- Two of these, facing each other, are the pivots on which a breaker's handle yoke swings, about 42 degrees in all.
- Datum: the inner face of a steel side frame.
- Frame: 2 mm thick, with a 5 mm hole. Only 3 mm is free outside it.
- Yoke: a U of 2 mm steel sheet between two such frames. Its side starts 0.3 mm from the datum and has an 8.15 mm hole.
- Inward, the stud must end within 3 mm of the datum, because the end of a moving pin passes 4 mm from it.
- Load: up to about 650 N across the axis, when the mechanism sticks and the handle is forced.
- It must never come loose; nobody can reach it later. Greased, indoors.
- 20,000 a year.

With 3 mm free on either side there is no room for a screw head and nut, so the stud is riveted into the frame. Cold-heading steel C10C is soft enough for that, and heading makes the two diameters without waste.

The journal is 8 mm across and 2.6 mm long: 0.3 mm of gap, 2 mm of yoke and 0.3 mm over. It needs no head, because the opposite frame keeps the yoke from sliding off.

The tail is 4.9 mm, so a shoulder 1.5 mm wide bears on the frame. It starts 4.45 mm long and is set into a head 7 mm across and 1.2 mm high, well inside the free space.

With the yoke pushed over by its play, the load acts 1.6 mm from the frame. That is 1,040 N·mm, or about 90 MPa of bending in the tail, and 650/(8 x 2) = 41 MPa of pressure in the yoke's hole. Both are low. Zinc plating goes on before riveting.

The part in CadQuery (millimetres):

```python
"""Yoke stud."""

import cadquery as cq

SHEET = 2
FRAME_PIN = 8
STUD_D = 4.9
STUD_JOURNAL = 2.6
STUD_TAIL = 4.45

riveted = True

journal = cq.Workplane("XY").circle(FRAME_PIN / 2).extrude(-STUD_JOURNAL)
tail = cq.Workplane("XY").circle(STUD_D / 2).extrude(SHEET if riveted else STUD_TAIL)
stud = journal.union(tail)
if riveted:
    head = cq.Workplane("XY").workplane(offset=SHEET).circle(7 / 2).extrude(1.2)
    stud = stud.union(head)

result = stud
```
